- Exhaust pipe on a toy bulldozer's flank, for looks, though children will pull at it.
- Datum: top centre of the column on which it stands.
- Column socket: 5.6 mm diameter, 5 mm deep, with a 1.2 mm floor. A 2 x 10 mm tapping screw comes up through the floor.
- Locating hole in the rear fender: 2.8 mm diameter, 26 mm behind the column, right through the 1.2 mm skin. The fender round it stands about 3 mm above the datum.
- A panel sweeps past 16 mm above the datum.
- Load: 10 N upward, 35 mm behind the column.
- Must look like an open pipe from behind.
- Two per toy, 120,000 a year.

Most of the force comes at the free end: 10 N at 35 mm is 350 N·mm where the pipe enters its column. A 5.4 mm round section takes that at 23 MPa, and about 35 MPa inside the tight bend, close to the yield of ABS, so it has to be tested. The 5 mm spigot fills the socket. The screw's pilot runs up through it into the bend.

A round spigot alone could turn on its screw. A 2.4 mm peg under the pipe drops into the fender's hole and fixes the heading.

The pipe turns aft with its axis 6.7 mm up, which clears the fender, and it tops out at 10 mm, well under the panel. It widens to 6.6 mm at the mouth. A tapered bore runs forward into the bend, so it looks open and the straight pipe's wall stays at 1.2 to 1.5 mm, thin enough to mould without sinks. Between bore and pilot the bend is solid, nearly 4 mm thick, and can sink or hide a void where the stress is highest. Gate the pipe near the bend, pack it well, and saw the first mouldings open there. The two mould halves part along its length.

CAD program (OpenSCAD, mm):

```openscad
// Side pipe. It stands on its column at z = 0 and opens toward +X.

$fn = 96;
eps = 0.01;

WALL = 1.2;
RIB_DRAFT = 0.6;  // ribs, bosses and bores
RIB_LEAN = tan(RIB_DRAFT);
SCREW_D = 2;
LONG_SCREW = 10;
PILOT_D = 1.6;
PILOT_DEPTH = LONG_SCREW - WALL + 0.7;
PIPE_R = 2.7;
MOUTH_R = 3.3;
PIPE_BEND = 6;
PIPE_RISE = 6.7;
PIPE_L = 37;
PIPE_WALL = 1.2;
SPIGOT_L = 5;
PEG_X = 26;
PEG_D = 2.4;
PEG_Z = 1;
MOUTH_ROUND = 0.4;

start = PIPE_RISE - PIPE_BEND;

// A round post from z = bottom to z = top, with a chamfered foot.
module post(r, bottom, top, chamfer = 0.3) {
    rotate_extrude()
        polygon([[0, bottom], [r - chamfer, bottom], [r, bottom + chamfer], [r, top], [0, top]]);
}

// A blind hole for a tapping screw, with a lead-in.
module pipe_pilot() {
    r = PILOT_D / 2 - 0.05;
    mouth = -SPIGOT_L;
    neck = mouth + 0.5;
    end = mouth + PILOT_DEPTH;
    mouth_r = SCREW_D / 2 + 0.05;
    rotate_extrude()
        polygon([
            [0, mouth - eps], [mouth_r, mouth - eps], [mouth_r, mouth],
            [r + (end - neck) * RIB_LEAN, neck], [r, end], [0, end]
        ]);
}

module pipe_bore() {
    tip = PIPE_BEND - 1.5;
    mouth_r = MOUTH_R - PIPE_WALL;
    translate([0, 0, PIPE_RISE])
        rotate([0, 90, 0])
            rotate_extrude()
                polygon([
                    [0, tip], [PIPE_R - PIPE_WALL - 0.3, tip],
                    [mouth_r, PIPE_L], [mouth_r, PIPE_L + eps], [0, PIPE_L + eps]
                ]);
}

module elbow() {
    translate([PIPE_BEND, 0, start])
        mirror([1, 0, 0])
            rotate([90, 0, 0])
                rotate_extrude(angle = 90)
                    translate([PIPE_BEND, 0])
                        circle(PIPE_R);
}

// The widening pipe, with a rounded rim at its mouth.
module spout() {
    length = PIPE_L - PIPE_BEND;
    lean = atan((MOUTH_R - PIPE_R) / length);
    round_x = MOUTH_R - MOUTH_ROUND * (1 + sin(lean)) / cos(lean);
    steps = 24;
    translate([PIPE_BEND, 0, PIPE_RISE])
        rotate([0, 90, 0])
            rotate_extrude()
                polygon(concat(
                    [[0, -eps], [PIPE_R, -eps], [PIPE_R, 0]],
                    [for (i = [0:steps])
                        let (a = -lean + (90 + lean) * i / steps)
                        [round_x + MOUTH_ROUND * cos(a), length - MOUTH_ROUND + MOUTH_ROUND * sin(a)]],
                    [[0, length]]
                ));
}

difference() {
    union() {
        post(PIPE_R, -SPIGOT_L, start + eps);
        elbow();
        spout();
        translate([PEG_X, 0, 0])
            post(PEG_D / 2, PEG_Z, PIPE_RISE);
    }
    pipe_bore();
    pipe_pilot();
}
```
